- Job: the soft outer end of a prosthetic middle finger, for picking up small things and working a touch screen.
- Datum: the joint behind it; z to the fingertip, y to the palm.
- Metal core inside: 7.4 mm wide, tapering to its end at z=28, palm face at y=2.2. A round notch in that face, radius 1.6 mm and 0.6 mm deep at z=15, is there to hold the tip.
- Behind it, two cheeks of 5.7 mm radius stand round the joint, 7.8 mm apart. The tip turns 100° between open and closed and must not jam on them.
- The finger should end between z=34 and 38, and stay within 8 mm of the centre plane.
- Press: 13 N on the pad.
- Worn tips are exchanged by the clinic without tools.
- Soap, oil and water. 200 a year, plus spares.

The tip has to grip, conduct and come off by hand. A carbon-filled nitrile rubber does the first two and stands oil. It is moulded, because the outside curves both ways.

The socket follows the core with 0.03 mm of play on each side. A bump 0.6 mm high snaps into the core's notch. The rubber gives enough for it to be pulled off, so no screw or glue is needed.

The finger ends at z=35.5, which puts 7.5 mm of solid rubber beyond the core. Along the pad there are about 2 to 3.4 mm over the metal, so it yields to small objects. At its widest the tip measures 13.4 mm, with about 3 mm on each side of the core.

Twelve curved furrows cross the pad, 0.35 mm deep at a pitch of 1.6 mm. They give edges to grip with and let water out. The rear edge is cut back on a slope, so it clears the cheeks as the finger curls.

The part in FreeCAD (millimetres):

```python
"""Long tip."""

import math
import FreeCAD as App
import Part
from FreeCAD import Vector

SIZES = {"long": (39, 35.5), "medium": (37, 31), "short": (29, 25.5)}  # knuckle to middle joint, middle joint to tip
CURL = 21.5
NOSE_R = 6
CORE_HALF, TANG_SHORT, TANG_PALM, TANG_CATCH = 3.7, 7.5, 2.2, (15, 1.6, 0.6)  # the catch's place, radius and depth
TIP_FOOT = ((-9, -3.5), (-5.9, -2.3), (-2.6, 5.75), (6.5, 13.4))  # y, z: where the rubber begins
RIB_PITCH, RIB_R, RIB_DEPTH, TIP_SEAM = 1.6, 0.65, 0.35, (0.3, 0.2)  # the seam round a ribbed pad, wide and deep
LINK_CRANK = 7.3
LINK_CRANK_ANGLE = 39


def polar(r, angle):
    return r * math.cos(math.radians(angle)), r * math.sin(math.radians(angle))


def leaning(r, angle):
    """The (y, z) at r from a pivot, leaning from +z toward the palm."""
    return polar(r, 90 - angle)


def side_polygon(points, x=0):
    """A face seen from the side, with its corners given as (y, z)."""
    corners = [Vector(x, y, z) for y, z in points]
    return Part.Face(Part.makePolygon(corners + corners[:1]))


def extrude_both(face, amount):
    """A side face at x = 0, extruded by amount each way."""
    return face.translated(Vector(-amount, 0, 0)).extrude(Vector(2 * amount, 0, 0))


def oval(z, half, back, palm, mid, n_back, n_palm):
    return z, -half, half, back, palm, mid, mid, 0, 0, n_back, n_back, n_palm


def evened(rows, count):
    """Rows at even steps, on curves that pass through the given ones and never overshoot them."""
    steps = [math.hypot(b[0] - a[0], max(abs(v - u) for u, v in zip(a[1:5], b[1:5]))) for a, b in zip(rows, rows[1:])]
    rates = [[(v - u) / h for u, v in zip(a, b)] for a, b, h in zip(rows, rows[1:], steps)]
    slopes = [rates[0], *([2 * p * q / (p + q) if p * q > 0 else 0 for p, q in zip(a, b)] for a, b in zip(rates, rates[1:])), rates[-1]]
    out = []
    for i in range(count):
        s, k = i * sum(steps) / (count - 1), 0
        while k < len(steps) - 1 and s > steps[k]:
            s, k = s - steps[k], k + 1
        t, h = s / steps[k], steps[k]
        out.append(tuple((1 + 2 * t) * (1 - t) ** 2 * a + t * (1 - t) ** 2 * h * p + t * t * (3 - 2 * t) * b + t * t * (t - 1) * h * q
                         for a, b, p, q in zip(rows[k], rows[k + 1], slopes[k], slopes[k + 1])))
    return out


def row_at(rows, z):
    fine = evened(rows, 200)
    k = min(max(sum(r[0] <= z for r in fine), 1), len(fine) - 1)
    t = (z - fine[k - 1][0]) / (fine[k][0] - fine[k - 1][0])
    return [a + t * (b - a) for a, b in zip(fine[k - 1], fine[k])]


def height(row, x, side):
    """The y of a section at x, on the back (-1) or the palm (1)."""
    z, left, right, back, palm, y_left, y_right, x_back, x_palm, n_left, n_right, n_palm = row
    crown_x, crown_y = (x_palm, palm) if side > 0 else (x_back, back)
    end_x, end_y, n = (left, y_left, n_left) if x < crown_x else (right, y_right, n_right)
    n = n_palm if side > 0 else n
    return end_y + (crown_y - end_y) * max(1 - min((x - crown_x) / (end_x - crown_x), 1) ** n, 0) ** (1 / n)


def spline(points, start, end):
    """A cubic spline through points at parameters 0, 1, 2..., with the given derivatives at its ends."""
    spans = len(points) - 1
    poles = [points[0], points[0] + start * (1 / 3), *points[1:-1], points[-1] - end * (1 / 3), points[-1]]
    for _ in range(40):  # settles the inner poles until the curve meets every point
        for i in range(2, spans + 1):
            before = 1 / 4 if i == 2 else 1 / 6
            after = 1 / 4 if i == spans else 1 / 6
            poles[i] = (points[i - 1] - poles[i - 1] * before - poles[i + 1] * after) * (1 / (1 - before - after))
    curve = Part.BSplineCurve()
    curve.buildFromPolesMultsKnots(poles, [4] + [1] * (spans - 1) + [4], [float(k) for k in range(spans + 1)], False, 3)
    return curve.toShape()


def section(row, spans):
    """A row's outline: one spline over the back and one over the palm."""
    edges = []
    for side in (-1, 1):
        across = [(row[1] + row[2]) / 2 - (row[2] - row[1]) / 2 * math.cos(math.pi * k / 400) for k in range(401)]
        fine = [Vector(x, y, row[0]) for x, y in zip(across, (row[5], *(height(row, x, side) for x in across[1:-1]), row[6]))]
        run = [0]
        for a, b in zip(fine, fine[1:]):
            run.append(run[-1] + (b - a).Length)
        points = [fine[0]]
        for k in range(1, spans):
            s = run[-1] * k / spans
            i = sum(r <= s for r in run) - 1
            points.append(fine[i] + (fine[i + 1] - fine[i]) * ((s - run[i]) / (run[i + 1] - run[i])))
        points.append(fine[-1])
        start, end = [Vector(0, way * side * run[-1] / spans, 0) for way in (1, -1)]
        edges.append(spline(points, start, end))
    return Part.Wire(edges)


def body(rows, inset=0.0, count=14, spans=12):
    """A smooth solid through rows, or the one that lies inset under its skin."""
    rows = evened(rows, count)
    near = [(rows[max(k - 1, 0)], rows[min(k + 1, count - 1)]) for k in range(count)]
    moved = [(r[0], *(r[i] + inset * math.hypot(1, (b[i] - a[i]) / (b[0] - a[0])) * (1 if i % 2 else -1) for i in range(1, 5)), *r[5:]) for r, (a, b) in zip(rows, near)]
    return Part.makeLoft([section(r, spans) for r in moved], True, False, False, 8)


def tip_rows(size):
    long = SIZES[size][1]
    return (oval(-4, 6.4, -7, 3.4, -0.5, 2.6, 3), oval(4, 6.7, -7.5, 3.6, -0.5, 2.6, 3), oval(0.33 * long, 6.6, -7, 3.8, -0.3, 2.5, 3), oval(0.52 * long, 6.4, -5.7, 4.9, 0.2, 2.5, 2.7),
            oval(long - 8.5, 6.2, -4, 5.6, 0.2, 2.5, 2.4), oval(long - 4.2, 5.7, -3.1, 4.9, 0.1, 2.4, 2.3), oval(long - 1.7, 4.5, -2.4, 3.2, -0.2, 2.3, 2.2),
            oval(long - 0.45, 2.6, -1.7, 1.3, -0.4, 2.1, 2.1), oval(long, 0.7, -0.9, -0.1, -0.5, 2, 2))


def rib_cutter(middle, ends, z):
    """A curved furrow across a pad, with flanks at 30 degrees: deepest at the middle, and out of the skin just past both ends."""
    deepest, first, last = [Vector(*p, z) for p in (middle, *ends)]
    circle = Part.Arc(first, deepest, last).toShape().Curve
    centre = circle.Center
    away = (centre - deepest).normalize()
    corners = [centre + away * (circle.Radius + out) + Vector(0, 0, up) for up, out in (polar(RIB_R / math.cos(math.radians(30)), 60 * k) for k in range(6))]
    ring = Part.Face(Part.makePolygon(corners + corners[:1])).revolve(centre, Vector(0, 0, 1), 360)
    return ring.common(Part.makeCylinder((first - deepest).Length + 0.3, 4, Vector(*middle, z - 2)))


def pad_seam(points, core):
    """The cutter of the seam round a ribbed pad; points give its line from the side, and core its floor."""
    start, middle, end = [Vector(0, y, z) for y, z in points]
    centre = Part.Arc(start, middle, end).toShape().Curve.Center
    half = TIP_SEAM[0] / 2

    def beside(p, out):
        return p + (p - centre).normalize() * out

    def beyond(p):
        along = Vector(1, 0, 0).cross(p - centre).normalize()
        return p + along * (-half if along.dot(middle - p) > 0 else half)

    slot = Part.Wire([
        Part.Arc(beside(start, half), beside(middle, half), beside(end, half)).toShape(),
        Part.Arc(beside(end, half), beyond(end), beside(end, -half)).toShape(),
        Part.Arc(beside(end, -half), beside(middle, -half), beside(start, -half)).toShape(),
        Part.Arc(beside(start, -half), beyond(start), beside(start, half)).toShape(),
    ])
    return extrude_both(Part.Face(slot), 40).cut(core)


def tang_outline(size):
    """The tip's core from the side."""
    long = SIZES[size][1]
    end, (catch_at, catch_r, catch_deep) = long - TANG_SHORT, TANG_CATCH
    crank = leaning(LINK_CRANK, LINK_CRANK_ANGLE - CURL)
    nose_start, nose_end = Vector(0, -NOSE_R, 0), Vector(0, *polar(NOSE_R, 20))
    nose = Part.Arc(nose_start, Vector(0, *polar(NOSE_R, 280)), nose_end)
    palm_end, back_end = Vector(0, TANG_PALM, end - 1.9), Vector(0, -1.6, end - 1.6)
    palm = Part.makePolygon([nose_end, Vector(0, crank[0] + 2.3, crank[1] + 1), Vector(0, TANG_PALM, 12), palm_end])
    top = Part.Arc(palm_end, Vector(0, 0.3, end), back_end)
    back = Part.makePolygon([back_end, Vector(0, -4.6, 0.33 * long), Vector(0, -NOSE_R + 0.4, 4), nose_start])
    side = Part.Face(Part.Wire([nose.toShape(), *palm.Edges, top.toShape(), *back.Edges]))
    catch = Part.Circle(Vector(0, TANG_PALM + catch_r - catch_deep, min(catch_at, end - 3.6)), Vector(1, 0, 0), catch_r)
    return side.cut(Part.Face(Part.Wire([catch.toShape()]))).Faces[0]


def tip_outside(size):
    long, rows = SIZES[size][1], tip_rows(size)
    tip = body(rows, 0.0, 22, 10)
    # what the inner segment and the core's fork take
    foot = side_polygon([*TIP_FOOT, (9, TIP_FOOT[-1][1]), (9, -9), (-9, -9)])
    tip = tip.cut(extrude_both(foot, 9))
    for side in (-1, 1):  # a narrow tongue runs on between the cheeks
        cheek = side_polygon([(-9, -5), (-9, 4.4), (-5, 5.2), TIP_FOOT[2], (0, 0)], side * CORE_HALF)
        tip = tip.cut(cheek.extrude(Vector(side * 5, 0, 0)))
    first, last = max(0.42 * long, 14), long - 2
    count = int((last - first) / RIB_PITCH) + 1
    for k in range(count):
        z = last - k * RIB_PITCH
        row = row_at(rows, z)
        wide = row[2] * 0.86 * min(1, math.sqrt((count - k) / 3.5))
        lift = RIB_R + 0.12
        ends = [(x + math.copysign(0.5 * lift, x), height(row, x, 1) + 0.9 * lift) for x in (-wide, wide)]
        tip = tip.cut(rib_cutter((0, row[4] + RIB_R - RIB_DEPTH), ends, z))
    seam = ((-0.3, long - 0.9), (1.2, (long + first) / 2 - 1.5), (row_at(rows, first)[4] + 0.5, first - 2.2))
    return tip.cut(pad_seam(seam, body(rows[:-1], TIP_SEAM[1], 16, 10)))


size = "long"

result = tip_outside(size).cut(extrude_both(tang_outline(size), CORE_HALF + 0.03))
Part.show(result)
```
